This housing ends a robot's forearm and carries the bending wrist on one side. Datum: the bend axis, along y; x forward.

- Rear face x -250: M6 screws at y 35, z ±57 and y 105, z ±56; 5 mm pins at (50, -53) and (90, 56); M4 screws of the motor plate at (70, -53) and (60, 54).
- Two gear shafts along x at y 90, z -22 and 18. Each has a 35 mm bearing pair, seated at x -64 against a 1 mm shim. At the rear, 36 mm spur gears need 26 mm of depth, and so do the 28 mm pinions that drive them, at y 62, z -12 and 28.
- Bend axis: crossed roller bearing 80 × 96 × 8 from y 66, its outer ring to be clamped by a plate with six M3 on 104; lip seal 95 × 4 from y 60; 108 mm ring gear beyond.
- Cap on y 116: spigot 116, eight M4 on 129.
- Cover of the oil room, 118 × 76 mm: on a 1 mm gasket at y 31, centred on x -168, z 0, with four M4 on 104 × 62.
- Below y 60 the wrist's nose swings ±140°: centred on y 0, 114 mm across, its end 93 mm from the bend axis.
- Bending peak 90 N m, rolling 110 N m.
- Room for oil; no leaks. Light. 300 a year.

Oil-tight, light and full of bores in two directions: that points to a sand casting in A356, milled from three sides. It is moulded with the bend axis upright, so the round end and the oil room draw without a core.

The ring gear runs in a 116 mm chamber with about 13 mm of wall, which takes the cap's M4 screws. The bearing's seat is 7.8 mm deep for an 8 mm ring. The ring stands 0.2 proud, so the plate clamps it and not the casting.

At the gear's mean radius of 48 mm, 90 N m is 1.9 kN on a pinion. Both pinion bores are therefore honed, so that the bearings slide in without shake. A thread behind each bore lets a sleeve hold the bearings.

The flank has a 92 × 50 mm oil room, joined to the gear chamber by a slanting 7.5 mm drilled way, so one filling serves both. The rear flange is about 18 mm thick, with pockets for the M6 heads that leave 12 mm under them. A 196 mm circular cut and a sloping front clear the swinging wrist.

The part in CadQuery (millimetres):

```python
"""Wrist housing. Here x = 0 lies 1040 behind the bend axis; y and z are the brief's."""

import math
import cadquery as cq

FOREARM = 1040
DRAFT, STOCK, LEAD_IN, DRILL_POINT = 1.5, 3, 0.5, 140
NIP = 0.2
PITCH = {2.5: 0.45, 3: 0.5, 4: 0.7, 5: 0.8, 6: 1, 8: 1.25, 10: 1.5, 12: 1.75, 16: 2}
CLEAR = {2.5: 2.9, 3: 3.4, 4: 4.5, 5: 5.5, 6: 6.6, 8: 9, 10: 11, 12: 13.5, 16: 18}

PINION_BEARING = (15, 35, 11)
WRIST_BEARING = (80, 96, 8)  # its thin rings would pass a tight fit on to the rollers: they sit line to line, on h5 and in H7, and are clamped at their faces
WRIST_SEAL = (85, 95, 4)
PINION_SHIM = (29, 34.8, 1)
PORT_PLUG = (8, 8, 14, 4)  # sealing plug of a grease or oil port: thread, length, head, head's height
GEAR_ROOM = 26
MOTOR_WALL = 12
HYPOID_PASSAGE = 29
SLEEVE_THREAD = (36, 1.5, 8)
J5_PINION_AT = (90, -22)
J6_PINION_AT = (90, 18)
WRIST_PINION_SEAT = 976
FOREARM_X = (304, 778)
WRIST_FACE = FOREARM_X[1] + MOTOR_WALL
WRIST_FLANGE_Y, WRIST_FLANGE_HALF, WRIST_FLANGE_SEAT = (24, 116), 66, 802
WRIST_BOLTS = [(35, -57), (105, -56), (105, 56), (35, 57)]
WRIST_DOWELS, PLATE_SCREWS = [(50, -53), (90, 56)], [(70, -53), (60, 54)]
J5_AXIS = (FOREARM, 0)
WRIST_ROWS = [(29, 934, 44), (59, 952, 63), (62, FOREARM, 64), (72, FOREARM + 1, 65), (84, FOREARM, 64), (115, FOREARM - 2, 37)]  # y, front end, half height
WRIST_PARTING, WRIST_DISC, WRIST_Y, RING_CHAMBER = 72, 142, (60, 116), 116
OIL_COVER_AT = (872, 0)
OIL_COVER_FACE = 31
OIL_ROOM = (92, 50)
OIL_COVER_SCREWS = (104, 62)
J5_BEARING_Y = 66
RETAINER_CIRCLE = 104
OIL_FLOOR, OIL_WAY, OIL_WAY_AT, OIL_WAY_SLOPE = 66, (7.5, 74), (984, 82, -2), 18.5
RIM_PORT_SEAT = 70
RIM_PORT_AT = (94, 0)
RIM_PORT_RISE = 15
FLANK_PORT_AT = (OIL_COVER_AT[0], 46)
WRIST_FLANK = 44
FLANK_X = (836, 930)
FLANK_END = 56
WRIST_CAP_CIRCLE = 129
J5_BEARING_END = J5_BEARING_Y + WRIST_BEARING[2]
CHAMBER_FLOOR = J5_BEARING_END - NIP


def rounded(wide, high, radius):
    """A rectangle with round corners."""
    return cq.Sketch().rect(wide, high).vertices().fillet(radius)


def drafted(plane, origin, profile, height, edge):
    """The profile drawn along y with draft, the edges of its end rounded."""
    half = cq.Workplane(plane, origin=origin).placeSketch(profile).extrude(height, taper=DRAFT)
    return half.faces("<Y" if plane == "XZ" else ">Y").edges().fillet(edge)


def pocket(top, floor, wide, high, radius, points):
    """Pockets along y, centred on (x, z) points."""
    return cq.Workplane("XZ", origin=(0, top, 0)).pushPoints(points).placeSketch(rounded(wide, high, radius)).extrude(top - floor)


def spun(rows):
    """A body of revolution about z from a closed list of (diameter, z)."""
    return cq.Workplane("XZ").polyline([(d / 2, z) for d, z in rows]).close().revolve(360, (0, 0, 0), (0, 1, 0)).val()


# Each tool enters the part along its z axis.
POINT = 1 / math.tan(math.radians(DRILL_POINT / 2)) / 2


def drill(d, depth):
    return spun([(0, 0), (d, 0), (d, depth), (0, depth + d * POINT)])


def tap(d, depth):
    pitch = PITCH[d]
    core, drilled = round(d - pitch + 0.01, 1), depth + 2 * pitch
    return spun([(0, 0), (d, 0), (d, depth), (core, depth), (core, drilled), (0, drilled + core * POINT)])


def ream(d, depth):
    return spun([(0, 0), (d, 0), (d, depth), (d - 0.2, depth), (d - 0.2, depth + 1), (0, depth + 1 + (d - 0.2) * POINT)])


def seat(d, depth):
    """A round recess in H7 with a lead-in."""
    return spun([(0, 0), (d + 2 * LEAD_IN, 0), (d, LEAD_IN), (d, depth), (0, depth)])


def sunk(places, tool):
    """The tool at each place of a workplane."""
    return places.eachpoint(lambda place: tool.moved(place), True)


# casting
back = WRIST_FACE + 4
skin = (
    cq.Workplane("XZ")
    .placeSketch(*[
        rounded(front - back, 2 * half, 6).moved(cq.Location(cq.Vector((front + back) / 2, 0, -y)))
        for y, front, half in WRIST_ROWS
    ])
    .loft(ruled=True)
)

inner, outer = WRIST_FLANGE_Y
thick, high = WRIST_FLANGE_SEAT + 6 - (WRIST_FACE - 4), 2 * (WRIST_FLANGE_HALF + 1)
flange_at = (WRIST_FACE - 4 + thick / 2, WRIST_PARTING, 0)
flange = drafted("XZ", flange_at, rounded(thick, high, 5), WRIST_PARTING - inner, 3).union(
    drafted("ZX", flange_at, rounded(high, thick, 5), outer - WRIST_PARTING, 3)
)

disc_at, disc_profile = (FOREARM, WRIST_PARTING, 0), cq.Sketch().circle(WRIST_DISC / 2 + 1)
disc = drafted("XZ", disc_at, disc_profile, WRIST_PARTING - (WRIST_Y[0] - 2), 3).union(
    drafted("ZX", disc_at, disc_profile, WRIST_Y[1] + STOCK - WRIST_PARTING, 3)
)

oil_room = drafted(
    "ZX", (OIL_COVER_AT[0], WRIST_ROWS[0][0], 0), rounded(OIL_ROOM[1], OIL_ROOM[0], 12), OIL_FLOOR - WRIST_ROWS[0][0], 4
)
housing = skin.union(flange).union(disc).cut(oil_room)

# from +y: the ring chamber, the wrist bearing and the cap's screws
top = cq.Workplane("XZ", origin=(0, WRIST_Y[1], 0))
j5_top = cq.Workplane("XZ", origin=(FOREARM, WRIST_Y[1], 0))
chamber_floor = cq.Workplane("XZ", origin=(0, CHAMBER_FLOOR, 0))
rim_pocket = (
    pocket(WRIST_Y[1], WRIST_Y[1] - 32, 22, 56, 10, [(RIM_PORT_SEAT + 11, 0)])
    .rotate((0, 0, 0), (0, 1, 0), RIM_PORT_RISE)
    .translate((FOREARM, 0, 0))
)
housing = (
    housing
    .cut(top.rect(2600, 2600).extrude(-100), clean=False)
    .cut(sunk(top.pushPoints([J5_AXIS]), seat(RING_CHAMBER, WRIST_Y[1] - CHAMBER_FLOOR)), clean=False)
    .cut(sunk(chamber_floor.pushPoints([J5_AXIS]), seat(WRIST_BEARING[1], CHAMBER_FLOOR - J5_BEARING_Y)), clean=False)
    .cut(cq.Workplane("XZ", origin=(FOREARM, J5_BEARING_Y, 0)).circle(91 / 2).extrude(9), clean=False)
    .cut(sunk(j5_top.polarArray(WRIST_CAP_CIRCLE / 2, 22.5, 360, 8), tap(4, 8.5)), clean=False)
    .cut(pocket(WRIST_Y[1], WRIST_Y[1] - 18, 28, 26, 5.5, [(WRIST_FLANGE_SEAT + 14, way * 58) for way in (-1, 1)]), clean=False)
    .cut(rim_pocket, clean=False)
)

# from -y: the oil cover's face, the room below the disc, the wrist seal and the flanks
cover = cq.Workplane("ZX", origin=(OIL_COVER_AT[0], OIL_COVER_FACE, 0))
seal_face = cq.Workplane("ZX", origin=(0, WRIST_Y[0], 0))
flank_points = [((FLANK_X[0] + FLANK_X[1]) / 2, way * (WRIST_FLANK + 15)) for way in (-1, 1)]
housing = (
    housing
    .cut(pocket(OIL_COVER_FACE, OIL_COVER_FACE - 3, 140, 116, 10, [(880, 0)]), clean=False)
    .cut(sunk(cover.rarray(OIL_COVER_SCREWS[1], OIL_COVER_SCREWS[0], 2, 2), tap(4, 11)), clean=False)
    .cut(cq.Workplane("ZX", origin=(FOREARM, WRIST_Y[0] - 19, 0)).circle(98).extrude(15), clean=False)
    .cut(cq.Workplane("ZX", origin=(FOREARM, WRIST_Y[0] - 4, 0)).circle(98).extrude(4), clean=False)
    .cut(sunk(seal_face.pushPoints([(0, FOREARM)]), seat(WRIST_SEAL[1], WRIST_SEAL[2])), clean=False)
    .cut(pocket(inner + 21, inner - 1, 28, 26, 5.5, [(WRIST_FLANGE_SEAT + 14, way * 59) for way in (-1, 1)]), clean=False)
    .cut(pocket(FLANK_END, OIL_COVER_FACE, FLANK_X[1] - FLANK_X[0], 30, 10, flank_points), clean=False)
)

# from -x: the gear room, the pinion bores and the flange's holes
face = cq.Workplane("YZ", origin=(WRIST_FACE, 0, 0))
gear_room = (
    face.center((40 + 110.5) / 2, 0)
    .rect(110.5 - 40, 88)
    .extrude(GEAR_ROOM)
    .edges("|X and <Y").fillet(12)
    .edges("|X and >Y").fillet(20)
)
housing = housing.cut(face.rect(2600, 2600).extrude(-100), clean=False).cut(gear_room, clean=False)

# behind the gear room: the bore into which a hypoid pinion's bearings slide, the way for its head, and the thread of its sleeve
floor, shoulder = WRIST_FACE + GEAR_ROOM, WRIST_PINION_SEAT + PINION_SHIM[2]
pinions = [J5_PINION_AT, J6_PINION_AT]
room_floor = cq.Workplane("YZ", origin=(floor, 0, 0)).pushPoints(pinions)
housing = (
    housing
    .cut(room_floor.circle(PINION_BEARING[1] / 2).extrude(shoulder - floor), clean=False)
    .cut(cq.Workplane("YZ", origin=(shoulder, 0, 0)).pushPoints(pinions).circle(HYPOID_PASSAGE / 2).extrude(996 - shoulder), clean=False)
    .cut(
        cq.Workplane("YZ", origin=(floor, 0, 0)).pushPoints(pinions).circle(SLEEVE_THREAD[0] / 2).extrude(SLEEVE_THREAD[2] - 0.5),
        clean=False,
    )
)

flange_face = cq.Workplane("YZ", origin=(WRIST_FACE, 0, 0))
housing = (
    housing
    .cut(sunk(flange_face.pushPoints(WRIST_BOLTS), drill(CLEAR[6], 13)), clean=False)
    .cut(sunk(flange_face.pushPoints(WRIST_DOWELS), ream(5, 8)), clean=False)
    .cut(sunk(flange_face.pushPoints(PLATE_SCREWS), tap(4, 11)), clean=False)
)

# retainer screws and oil way
retainer = cq.Workplane("XZ", origin=(FOREARM, CHAMBER_FLOOR, 0)).polarArray(RETAINER_CIRCLE / 2, 30, 360, 6)
oil_way = (
    sunk(cq.Workplane("ZY").pushPoints([(0, 0)]), drill(*OIL_WAY))
    .rotate((0, 0, 0), (0, 0, 1), OIL_WAY_SLOPE)
    .translate(OIL_WAY_AT)
)
housing = housing.cut(sunk(retainer, tap(3, 8)), clean=False).cut(oil_way, clean=False)

# tapped lubricant ports
thread, length = PORT_PLUG[:2]
port_core = round(thread - PITCH[thread], 1)
for tool in (drill(port_core, 13), tap(thread, length + 2)):
    rim_port = (
        sunk(cq.Workplane("ZY", origin=(RIM_PORT_SEAT, *RIM_PORT_AT)).pushPoints([(0, 0)]), tool)
        .rotate((0, 0, 0), (0, 1, 0), RIM_PORT_RISE)
        .translate((FOREARM, 0, 0))
    )
    housing = housing.cut(rim_port, clean=False)
for tool in (drill(port_core, 21), tap(thread, length + 2)):
    flank = cq.Workplane("XY", origin=(0, 0, -WRIST_FLANK)).pushPoints([FLANK_PORT_AT])
    housing = housing.cut(sunk(flank, tool), clean=False)

# One of two dimples that line up across a joint at its zero; the encoder gives the rest within the motor's turn
zero_mark = cq.Workplane("YX", origin=(0, 0, WRIST_DISC / 2 + 2)).pushPoints([(J5_BEARING_Y, FOREARM)])
housing = housing.cut(sunk(zero_mark, drill(3, 2)), clean=False)

result = housing
```
